Design the slider that locks a pipette's volume: thumbed down it holds the setting spindle, 2.5 mm higher it frees it. A 50 N·mm knock must not shift the setting by more than 0.05 µL; one turn is 1 µL.

Heights are from the handle's foot, depths forward of the spindle axis; values are for locked.

- **Lock ring on the spindle:** 50 pointed teeth, 12.2 mm over tips, 1 mm deep, heights 73.5–75.7, tops gabled; one tooth faces forward.
- **Bridge:** top at 73.5. Cheeks at depths 6.6–8.8 leave two gaps, 1.05 to 2.95 mm either side of centre.
- **Counter axle:** 2 mm across at depth 10.5, with a stay 2.1 mm wide out to depth 13; both are in the way.
- **Front panel:** wall at depths 16.9–18.4; slot 3.2 mm wide, heights 71.5–80.1, open below to the window's opening, 7 mm wide, where the slider goes in before the window; outer recess 10 mm wide up to 83.1. Sprung leaves with ridges at height 75.9, 2.8 mm either side of centre at the wall and 2.9 mm at their ends, reach back to depth 9.2.
- **Ejector key:** passes behind the panel, down to height 78.5 when pressed, with a channel 5.4 mm wide, to depth 15.25.

Steam at 121 °C, ethanol. 50,000 a year.

At the teeth the knock is 50/5.6 = 9 N. What matters is how little the teeth can move. PPSU keeps fine teeth true through steam, and moulding forms them with the thumb pad in one piece.

- **Fingers:** the counter axle stands in the way, so the pawl forks round it into two fingers 1.6 mm wide, 1.5 mm at their roots. Each has 0.15 mm to the cheeks on either side. Only the last 1 to 2 mm stands free behind them, so the fingers hardly bend.
- **Teeth:** the fingers' ends copy the ring's teeth with a gap of 0.2 mm in depth, which is 0.06 mm between the flanks. Gables below turn the ring to the nearest of 50 steps as the lock closes.
- **Lift:** after 2.5 mm the pawl is about 0.3 mm clear of the ring.
- **Guide:** pad and shoe hold the panel's wall with 0.1 mm on each face. The shoe is 8.7 mm long, so a push on the pad does not cock the pawl.
- **Click:** a nub on each finger stands out 0.5 mm and bends a leaf by about 0.4 mm. At the wall, where the leaves cannot give, their ridges stand 5.6 mm apart. A pawl 5.6 mm wide all along would have no clearance there and might jam, so from the wall back to depth 11 it is 5.4 mm wide, with 0.1 mm on each side.
- **Pad:** 8 × 8.8 mm, with three ribs for the thumb.

The model, in CadQuery:

```python
"""Lock slider."""

from math import cos, pi, radians, sin, tan
import cadquery as cq

DRAFT = 0.6
SLOPE = tan(radians(DRAFT))
PLAY = 0.2  # across a running fit
SEAM = 0.1
STEPS = 50  # of 0.02 microlitres in a turn; the lock has a tooth for each
WINDOW_H = 49.5
WINDOW_L = 22
WINDOW_Y = -18
WINDOW_T = 1.1
TRACK_Y, LAND_Y, WINDOW_TOP = -18.4, WINDOW_Y + WINDOW_T, WINDOW_H + WINDOW_L
SLIDER_H, SLIDER_W, SLIDER_L, SLIDER_Y = WINDOW_TOP + SEAM, 8, 8.8, -20.2
THUMB_RIB_R, THUMB_RIB_W, THUMB_RIB_PITCH = 0.5, 4.5, 1.6
NECK_W, NECK_L, SHOE_W, SHOE_T, SHOE_H, SHOE_TOP = 3, 6, 4.6, 1.2, 72.3, 81
PAWL_H, PAWL_T, PAWL_W, PAWL_SLOT, PAWL_FORK, PAWL_END = 74.65, 2.3, 5.6, 2.4, -13.2, -4.5
PAWL_WAIST_W, PAWL_WAIST_Y = 5.4, -11  # from the wall back to here it runs clear of the leaves' ridges
NUB_X = 3.3
NUB_Y = -9.9
LOCK_D, LOCK_DEPTH, LOCK_GAP, LOCK_FLANK = 12.2, 1, 0.2, 22


def block(xs, ys, hs):
    return cq.Workplane(origin=(xs[0], ys[0], hs[0])).box(xs[1] - xs[0], ys[1] - ys[0], hs[1] - hs[0], centered=False)


def serration(count, tip_d, depth):
    """Pointed teeth, one of them toward the front (-y)."""
    radii = [tip_d / 2 - depth * (k % 2) for k in range(2 * count)]
    return [(r * sin(k * pi / count), -r * cos(k * pi / count)) for k, r in enumerate(radii)]


def gable_rise(d, flank):
    """Half the height of a face tooth on that diameter."""
    return pi * d / STEPS / 4 / tan(radians(flank))


def gables(body, d, h, flank, way, front):
    """Leaves pointed face teeth about height h, by cutting away what lies above (way 1) or below. front: 1 if the cut face is high toward the front (-y), -1 if it is low."""
    rim = [(x, y, h + front * (-1) ** k * gable_rise(d, flank)) for k, (x, y) in enumerate(serration(STEPS, d, 0))]
    flanks = [
        cq.Face.makeFromWires(cq.Wire.makePolygon([cq.Vector(*p) for p in ((0, 0, apex), rim[k - 1], rim[k])], close=True))
        for apex in (h, h + 200 * way)
        for k in range(len(rim))
    ]
    return body.cut(cq.Workplane(obj=cq.Solid.makeSolid(cq.Shell.makeShell(flanks))))


low, high, back, bar, root_d = PAWL_H - PAWL_T / 2, PAWL_H + PAWL_T / 2, TRACK_Y - SEAM, LAND_Y + SEAM, LOCK_D + 2 * LOCK_GAP

slider = block((-PAWL_WAIST_W / 2, PAWL_WAIST_W / 2), (bar, PAWL_END), (low, high))  # slimmer at the wall, where the leaves cannot give
slider = slider.union(block((-PAWL_W / 2, PAWL_W / 2), (PAWL_WAIST_Y, PAWL_END), (low, high)))
slider = slider.cut(block((-PAWL_SLOT / 2, PAWL_SLOT / 2), (PAWL_FORK, 0), (low, high)))  # two fingers pass the counter's axle
slider = slider.cut(cq.Workplane(origin=(0, 0, low)).polyline(serration(STEPS, root_d, LOCK_DEPTH)).close().extrude(PAWL_T))
slider = gables(slider, root_d + PLAY, low + gable_rise(root_d + PLAY, LOCK_FLANK) + 0.05, LOCK_FLANK, -1, 1)

for side in (1, -1):  # nubs for the panel's leaves
    slider = slider.union(
        cq.Workplane("XZ", origin=(0, NUB_Y, 0))
        .polyline([(side * PAWL_W / 2, PAWL_H - 0.7), (side * NUB_X, PAWL_H), (side * PAWL_W / 2, PAWL_H + 0.7)])
        .close()
        .extrude(0.6, both=True)
    )

slider = slider.union(block((-NECK_W / 2, NECK_W / 2), (back - PLAY, bar + PLAY), (SHOE_H, SLIDER_H + NECK_L)))

# a long shoe behind the panel keeps it from cocking
shoe_middle = (0, bar + SHOE_T / 2, PAWL_H)
slider = slider.union(cq.Workplane("YX", origin=shoe_middle).rect(SHOE_T, SHOE_W).extrude(PAWL_H - SHOE_H, taper=DRAFT))
slider = slider.union(cq.Workplane("XY", origin=shoe_middle).rect(SHOE_W, SHOE_T).extrude(SHOE_TOP - PAWL_H, taper=DRAFT))

pad = (
    cq.Workplane("XZ", origin=(0, back, SLIDER_H + SLIDER_L / 2))
    .rect(SLIDER_W, SLIDER_L)
    .extrude(back - SLIDER_Y)
    .edges("|Y")
    .fillet(1.2)
    .faces("<Y")
    .edges()
    .fillet(0.7)
)
pad = pad.cut(
    cq.Workplane("YZ")
    .polyline([(back, PAWL_H), (back, PAWL_H + SLIDER_L), (back - SLOPE * SLIDER_L, PAWL_H + SLIDER_L)])
    .close()
    .extrude(SLIDER_W, both=True)
)  # draft
slider = slider.union(pad)

# ribs for the thumb
slider = slider.union(
    cq.Workplane("YZ", origin=(0, SLIDER_Y + THUMB_RIB_R / 2, SLIDER_H + SLIDER_L / 2))
    .pushPoints([(0, k * THUMB_RIB_PITCH) for k in (-1, 0, 1)])
    .circle(THUMB_RIB_R)
    .extrude(THUMB_RIB_W / 2, both=True)
)

result = slider
```
